Design the member that ties a driverless truck's bumper rail to its mounts. Origin on the truck's steering axis, front = -y, mm.

- Rail: stainless steel bar, 4 thick and 40 high, from 2 above this part's top to 38 below it. Its inner face is a half circle of radius 486 about (0, 42), with straight legs at x = ±486 back to y = 440.
- Front mount: steel bracket, front face at y = -213, x = ±300.
- Side mounts: steel tabs at x = ±395 to ±403, y = 85 to 135.
- Steel toe guards stand on it: inner faces at x = ±400, 6 thick, y = 205 to 440.
- Chassis to go round: front at y = -245 for |x| from 305 to 395, corner radius 62, sides at x = ±395 back to y = 215.
- Behind y = 235 a battery box, x = ±395, moves up and down past this part.
- A foot presses 500 N on a leg's rear end.
- Wet, dusty floors. Quantity: 150 a year.

The part fills the space between rail and chassis, so it is a horseshoe cut from one 6 mm S235 plate by laser, then welded to rail, bracket, tabs and toe guards and powder coated with all of them but the stainless rail.

Its outer edge follows the rail's inner face. In the middle it runs back to the bracket at y = -213. Beside that it stays 3 mm off the chassis front and 2 mm off the sides, with a 64 mm corner radius. Beside the moving battery box the gap opens to 5 mm.

The foot load tests the legs. 500 N acts 305 mm behind the tab. The plate alone, 89 × 6 mm there, would see 286 MPa and bend for good. Welded to the 40 mm high rail it forms an angle section, and the stress falls to about 106 MPa, at the rail's lower edge. This counts the sideways bending of an angle, whose main axes are tilted. The plate can therefore stay thin, provided the weld to the rail carries the shear.

The part in build123d (millimetres):

```python
"""Bumper plate."""

from build123d import *

HALF = 395  # half the body width
FRONT, REAR = -245, 215
FOOT_IN = 305
APRON_Y = -208
BUMPER_R = 488
BUMPER_Y = 42
BUMPER_END = 440
RAIL_T = 4
BUMPER_T = 6
TOE_GAP = 5
BOX_Y = 235
CUT = Mode.SUBTRACT


def outline(points, plane=Plane.XY):
    """A polygon; a third number rounds that corner."""
    with BuildSketch(plane) as sketch:
        flat = [p[:2] for p in points]
        clockwise = sum((b[0] - a[0]) * (b[1] + a[1]) for a, b in zip(flat, flat[1:] + flat[:1])) > 0
        Polygon(*(flat[::-1] if clockwise else flat), align=None)
        for p in points:
            if len(p) > 2:
                fillet(sketch.vertices().sort_by_distance(p[:2])[0], p[2])
    return sketch.sketch


def bumper_plan(out, plane, back=BUMPER_END):
    """All that lies inside the rail's centre line, grown by out."""
    r = BUMPER_R + out
    with BuildSketch(plane) as sketch:
        with BuildLine():
            CenterArc((0, BUMPER_Y), r, 180, 180)
            Polyline((r, BUMPER_Y), (r, back), (-r, back), (-r, BUMPER_Y))
        make_face()
    return sketch.sketch


with BuildPart() as piece:
    extrude(bumper_plan(-RAIL_T / 2, Plane.XY), BUMPER_T)
    half = [(FOOT_IN - 3, APRON_Y - 5), (FOOT_IN - 3, FRONT - 3, 3), (HALF + 2, FRONT - 3, 64), (HALF + 2, REAR), (HALF + TOE_GAP, BOX_Y), (HALF + TOE_GAP, BUMPER_END + 5)]
    extrude(outline(half + [(-p[0], *p[1:]) for p in half[::-1]]), BUMPER_T, mode=CUT)

result = piece.part
```
